- Job: the front cover of a wall air conditioner. It hides two filters, stays up by itself while they are cleaned, and comes off for washing without tools.
- Datum: wall face, underside of the unit, its middle. Sizes are given as out / up, in mm.
- It closes against the casing's front edge, a curve through 188/46, 184/54, 207/117, 209/161 and 195/283, and carries on the casing's faces: sides 383 from the middle, top at 282.
- Hinge pins: 355 each side of the middle, at 181/274, 5.5 in diameter with two upright flats 3.2 apart. Each stands in a slot that is open to the front from 229 up and runs out through the casing's top, about 3.9 wide at its mouth and about 3.6 at the pin. From 229 to 267 up, the slot is about 11 wide, the extra lying towards the middle.
- Latch windows: 10 wide, 369 each side, with sills at 95 up, in a 2.5 wall.
- Filters behind reach 213 out at 95 up.
- Room: 260 out when shut, 420 out as it swings open; 80 free above the unit's top at 286.
- Indoors, in plain view; 300,000 a year.

The panel is seen all day and handled every few weeks, so it is moulded in ABS in a polished cavity. The wall is 2.5 mm and bows out to 228 mm from the wall, with a 1 mm gap at the seam.

The given pins have flats, so the hinge needs no spring. Each eye has a 3.6 mm mouth that passes the 3.2 mm flats only when the panel stands within about 5° of 90°. At other angles the 5.5 mm pin is held.

The arms thin from nearly 3 mm behind their necks to about 2 mm at the eye, to run in the narrowing slots. Below each eye a tail carries a detent with a 50° flank. The tail bends into the wide part of the slot as the detent clicks through, and the detent then props the panel at 75°. Two ribs stiffen the tail's root.

Two catches drop 0.5 mm barbs behind the sills. Notches in both side edges take the fingers. Side slides in the tool form eyes, detents and catches.

Necks keep sink marks off the polished face. At full size the arms would meet the 2.5 mm wall nearly 3 mm thick, the tails' ribs 2.4 mm, and the pads beside the arms would make solid lumps of 6 mm, where about 1.5 mm is the most that such a wall hides. So arms, ribs and catches are necked to 1.5 mm over the 3 mm next to the wall, and the pads start 3 mm clear of it, carried by the arms and catches. The ribs' necks keep their full 7 mm across, so that the tail, which props the panel, hardly softens at its root. Lifters in the core form the necks and the gaps between pads and wall.

The model, in CadQuery:

```python
"""Front panel, shut. The origin is the brief's datum: x runs along the unit, z is up, and out from the wall is -y."""

import math
import cadquery as cq

HALF = 385
WALL = 2.5
DRAFT = 0.6
EDGE_R = 9
BELLY_R = 210
PROFILE = ((10, 0), 179, (55, (320, -10), (BELLY_R, -27), (80, -27), (160, -23), (600, -13), (10, -78), 219))
SEAM = ((-195, 39.5), 45, (14.5, (3, 80), (130, -30), (520, -21)))  # between front panel and shell
GAP = 1
FINGER_NOTCH_Z = 80
HINGE_X, HINGE, HINGE_D, HINGE_FLATS, JAW_R = 355, (-181, 274), 5.5, 3.2, 7
PANEL_OPEN = 75
ARM_T = 3
ARM_SLOT = 4
FORK = -214
TAIL_TOP = 257
TAIL_RIB, RIB_END, DETENT_Z, DETENT = 7, -170, 241, 2.3
CATCH_X = 369
CATCH_Z = 96
BARB = 0.5
NECK, NECK_L = 1.5, 3  # thickness and length of what meets the wall, so that no sink marks show
SLOPE = math.tan(math.radians(DRAFT))


def side(x):
    """A workplane across x, drawn in (y, z)."""
    return cq.Workplane("YZ", origin=(x, 0, 0))


def front(y):
    """A workplane that faces the back, drawn in (z, x)."""
    return cq.Workplane("ZX", origin=(0, y, 0))


def polar(radius, angle, centre=(0, 0)):
    a = math.radians(angle)
    return centre[0] + radius * math.cos(a), centre[1] + radius * math.sin(a)


def legs(run, shift=0):
    """The start of a run, shifted to its right, and the end, middle, centre and radius of its lines and arcs."""
    start, heading, moves = run
    start = at = polar(shift, heading - 90, start)
    out = []
    for move in moves:
        if isinstance(move, tuple):
            turn = move[1]
            radius = move[0] + shift * math.copysign(1, turn)
            spoke = heading - math.copysign(90, turn)
            centre = polar(-radius, spoke, at)
            middle = polar(radius, spoke + turn / 2, centre)
            at = polar(radius, spoke + turn, centre)
            heading += turn
            out.append((at, middle, centre, radius))
        else:
            at = polar(move, heading, at)
            out.append((at, None, None, None))
    return start, out


def region(plane, run, shift, *corners):
    """A run closed through some corners."""
    start, out = legs(run, shift)
    sketch = plane.moveTo(*start)
    for end, middle, _, _ in out:
        sketch = sketch.threePointArc(middle, end) if middle else sketch.lineTo(*end)
    for corner in corners:
        sketch = sketch.lineTo(*corner)
    return sketch.close()


def seam_y(z, shift=0):
    _, out = legs(SEAM, shift)
    centre, radius = next((c, r) for end, _, c, r in out[2:] if end[1] > z)
    return centre[0] - math.sqrt(radius**2 - (z - centre[1]) ** 2)


def casing(inset=0):
    """The outer body, or what lies so far inside it."""
    back, fore = (HALF - inset + SLOPE * y for y in (50, -400))
    ends = (
        cq.Workplane("XY", origin=(0, 0, -50))
        .polyline([(-fore, -400), (fore, -400), (back, 50), (-back, 50)])
        .close()
        .extrude(400)
    )
    return (
        region(side(-HALF - 5), PROFILE, inset)
        .extrude(2 * (HALF + 5))
        .intersect(ends)
        .edges()
        .filter(lambda e: abs(e.Center().x) > HALF / 2 and e.Center().y < 5)
        .fillet(EDGE_R - inset)
    )


def behind_seam(shift=0):
    return region(side(-HALF - 10), SEAM, shift, (20, 320), (20, -20), (-190, -20)).extrude(2 * (HALF + 10))


def swings_to(y, z):
    """The place on the shut panel that lies at y, z when the panel is open."""
    angle = math.degrees(math.atan2(z - HINGE[1], y - HINGE[0]))
    return polar(math.dist(HINGE, (y, z)), angle + PANEL_OPEN, HINGE)


def panel_jaw():
    """An eye whose mouth passes the flats of the pin when the panel stands open at 90 degrees; nothing has to spring."""
    half = HINGE_FLATS / 2 + 0.2
    mouth = [(0, -half), (4.5, -half), (JAW_R + 1, -half - 2), (JAW_R + 1, half + 2), (4.5, half), (0, half)]
    return (
        side(HINGE_X - ARM_T)
        .moveTo(*HINGE)
        .circle(HINGE_D / 2 + 0.1)
        .extrude(2 * ARM_T)
        .polyline([(HINGE[0] + u, HINGE[1] + v) for u, v in mouth])
        .close()
        .extrude(2 * ARM_T)
    )


def detent(y, z):
    """Clicks through the shell's slot on its long flank, and props the panel open on its short one, which rises at 50 degrees."""
    return (
        side(HINGE_X + 0.5)
        .pushPoints([polar(1.6 / 2, 230, (y, z))])
        .slot2D(1.6 + 8.8, 8.8, 230)
        .workplane(offset=ARM_SLOT / 2 + DETENT - 0.5)
        .pushPoints([polar(0.4 / 2, 230, (y, z))])
        .slot2D(0.4 + 2.4, 2.4, 230)
        .loft()
    )


y, z = swings_to(seam_y(DETENT_Z) - 3.1, DETENT_Z)
low, high = HINGE[1] - JAW_R, HINGE[1] + JAW_R
edge, sill = seam_y(CATCH_Z - 1, WALL) + 0.15, CATCH_Z - 1
barb = (
    side(CATCH_X - 3.8)
    .polyline([
        (edge - 0.1, sill + 0.2),
        (edge + 0.7, sill - BARB),
        (edge + 1.5, sill - BARB),
        (edge + 3.8, sill + 0.3),
        (edge + 3.8, sill + 1),
    ])
    .close()
    .extrude(2 * 3.8)
)
arm = (
    side(HINGE_X - ARM_T)
    .polyline([
        (-230, z - 6.8),
        (y + 5, z - 6),
        (y + 5, z + 6),
        (FORK, TAIL_TOP),
        (FORK, low - 4),
        (HINGE[0], low),
        (HINGE[0], high),
        (-230, high + 0.6),
    ])
    .close()
    .extrude(2 * ARM_T)
    .moveTo(*HINGE)
    .circle(JAW_R)
    .extrude(2 * ARM_T)
    .cut(panel_jaw())
    .intersect(front(-230).moveTo(260, HINGE_X).rect(900, ARM_T).extrude(85, taper=DRAFT))
)

# pads that bear on the shell
pad_z, pad_slant = z - 0.4, 4.6 / math.tan(math.radians(47))
pads = (
    front(-225)
    .polyline([
        (pad_z - 5.8, HINGE_X),
        (pad_z + 5.8, HINGE_X),
        (pad_z + 5.8 - pad_slant, HINGE_X + 4.6),
        (pad_z - 5.8 + pad_slant, HINGE_X + 4.6),
    ])
    .close()
    .moveTo(sill, CATCH_X)
    .rect(2 * BARB + 0.5, 8.2)
    .extrude(25, taper=DRAFT)
    .cut(behind_seam(-GAP / 2))
)

# two ribs stiffen the tail
tail_ribs = (
    front(-225)
    .pushPoints([(z + up, HINGE_X - TAIL_RIB / 2) for up in (-2, 5.5)])
    .rect(2.4, TAIL_RIB)
    .extrude(225 + RIB_END, taper=DRAFT)
)
catch = front(-225).moveTo(sill + 0.95, CATCH_X).rect(2.1, 8.6).extrude(225 + edge + 4, taper=DRAFT)

# necks of arm, ribs and catch
necks = (
    front(-235)
    .moveTo(260, HINGE_X)
    .rect(900, NECK)
    .extrude(45)
    .pushPoints([(z + up, HINGE_X - TAIL_RIB / 2) for up in (-2, 5.5)])
    .rect(NECK, TAIL_RIB + 1)
    .extrude(45)
    .moveTo(sill + 0.95, CATCH_X)
    .rect(NECK, 10)
    .extrude(45)
)

# all that lies clear of the panel's wall, and the necks that reach it
room = (
    region(side(0), PROFILE, WALL + NECK_L)
    .extrude(HALF)
    .union(behind_seam(NECK_L - GAP))
    .union(necks)
)

arms = (
    pads.union(arm)
    .union(tail_ribs)
    .union(detent(y, z))
    .union(catch)
    .union(barb)
    .intersect(room)
    .mirror("YZ", union=True)
    .intersect(casing(WALL / 2))
)

finger_notch = (
    side(-HALF - 1)
    .pushPoints([(seam_y(FINGER_NOTCH_Z), FINGER_NOTCH_Z)])
    .slot2D(26, 7, 113)
    .extrude(2 * HALF + 2)
)
panel = casing().cut(behind_seam(-GAP)).cut(casing(WALL)).cut(finger_notch).union(arms)

result = panel
```
